This guard surrounds a mower's spinning blades, and rises and falls with them. It must admit weed stems at the front but stop a 12 mm test finger there.

Measure down from the motor mount's seat, which is 52 mm across. A boss 28 mm across stands 3 mm below it. The mount has four M5 threads on a 41 mm circle, and between them four screw heads, 7 mm across and 5 mm deep, on a 38 mm circle. A rubber flange round the seat, out to 41 mm radius, must be pressed up to seal.

The blades sweep 150 mm radius with their undersides at 19.5 mm. Pivot nuts reach up to 9.8 mm and screw heads down to 24 mm. The chassis lies 1.5 mm above the seat, and the steering drive passes 184 mm from the spindle.

The motor sheds 26 W into the mount, and the guard should carry it off. It may strike a stump with 144 N. 1,500 a year, in wet grass.

Heat and weight both point to aluminium. A 3 mm sheet, laser-cut, bent and anodised, needs no die at 1,500 a year. Lowered, its two faces offer about 0.2 m² to the air, so 26 W at 5 W/m²K warms it by some 26 K. Fully raised, its top lies 1.5 mm under the chassis and hardly counts. The underside and the skirt's two faces, about 0.13 m², then run some 40 K warm, and the motor must be reckoned with that.

A round skirt would need drawing, so twelve flat sides are folded down on a 4 mm radius. Their inner faces stand 157 mm from the spindle, about 7 mm outside the blades. Gaps of about 4 mm remain at the corners. The skirt ends 10 mm below the blades.

The five front sides have five slots each, 8 mm wide and 16 mm high, which pass the blades' level. With 144 N spread over a side, the teeth are lightly loaded. One tooth of 6.5 mm taking it all at its tip reaches about 177 MPa, close to yield.

Four lobes centre the top on the boss. The gaps between them clear the motor's screw heads, so the guard comes off without loosening the motor.

The model, in CadQuery:

```python
"""Blade shield.

Z runs up along the spindle's axis, with the motor mount's seat at z = 92.5; the mower's front is toward -x.
"""

import math
import cadquery as cq

CLEAR = {2.9: 3.4, 3: 3.4, 3.5: 4, 4: 4.5, 4.2: 4.8, 5: 5.5, 6: 6.6}
SHEET_T = 3
MOUNT_Z = 94
CUTTER_PCD = 38
SEAL_BOSS_D = 28
DISC_Z = 74.5
BLADE_T = 1.2
BLADE_PLAY = 0.3
BLADE_Z = DISC_Z - BLADE_PLAY - BLADE_T
SHIELD_SIDES, SHIELD_R, SHIELD_BEND_R, SHIELD_FLAP_W = 12, 157, 4, 80
SHIELD_EDGE_Z = BLADE_Z - 10
SHIELD_PCD = 41
COMB_SIDES, COMB_SLOTS, COMB_SLOT_W, COMB_PITCH, COMB_TOP_Z = 5, 5, 8, 14.5, 79  # the front sides let stems in, but no finger
BOOT_SQUEEZED = 1.5

SHIELD_TOP_Z = MOUNT_Z - BOOT_SQUEEZED
SHIELD_Z, SHIELD_FLAT_R = SHIELD_TOP_Z - SHEET_T, SHIELD_R - SHIELD_BEND_R
SHIELD_ANGLES = [360 * k / SHIELD_SIDES for k in range(SHIELD_SIDES)]
COMB_ANGLES = [angle for angle in SHIELD_ANGLES if abs(angle - 180) < 180 * COMB_SIDES / SHIELD_SIDES]


def shield_top():
    """Four lobes pilot it on the mount; the gaps between them pass the motor's screws, which clock it."""
    return (
        cq.Sketch()
        .regularPolygon(SHIELD_FLAT_R / math.cos(math.pi / SHIELD_SIDES), SHIELD_SIDES, angle=180 / SHIELD_SIDES)
        .circle(SEAL_BOSS_D / 2 + 0.1, mode="s")
        .slot(CUTTER_PCD, 8, angle=45, mode="s")
        .slot(CUTTER_PCD, 8, angle=135, mode="s")
        .parray(SHIELD_PCD / 2, 0, 360, 4)
        .circle(CLEAR[5] / 2, mode="s")
        .reset()
    )


def comb(depth):
    """Slots that run up so far from the lower edge of the flap at +x."""
    return (
        cq.Workplane("YZ", origin=(SHIELD_R - 1, 0, SHIELD_EDGE_Z))
        .rarray(COMB_PITCH, 1, COMB_SLOTS, 1)
        .slot2D(2 * depth, COMB_SLOT_W, 90)
        .extrude(SHEET_T + 2)
    )


flap = (
    cq.Workplane("XZ")
    .moveTo(SHIELD_FLAT_R - 1, SHIELD_Z)
    .lineTo(SHIELD_FLAT_R, SHIELD_Z)
    .tangentArcPoint((SHIELD_R, SHIELD_Z - SHIELD_BEND_R), relative=False)
    .lineTo(SHIELD_R, SHIELD_EDGE_Z)
    .lineTo(SHIELD_R + SHEET_T, SHIELD_EDGE_Z)
    .lineTo(SHIELD_R + SHEET_T, SHIELD_Z - SHIELD_BEND_R)
    .tangentArcPoint((SHIELD_FLAT_R, SHIELD_TOP_Z), relative=False)
    .lineTo(SHIELD_FLAT_R - 1, SHIELD_TOP_Z)
    .close()
    .extrude(SHIELD_FLAP_W / 2, both=True)
)
slots = comb(COMB_TOP_Z - SHIELD_EDGE_Z)

shield = cq.Workplane("XY", origin=(0, 0, SHIELD_Z)).placeSketch(shield_top()).extrude(SHEET_T)
for angle in SHIELD_ANGLES:
    shield = shield.union(flap.rotate((0, 0, 0), (0, 0, 1), angle))
for angle in COMB_ANGLES:
    shield = shield.cut(slots.rotate((0, 0, 0), (0, 0, 1), angle))

result = shield
```
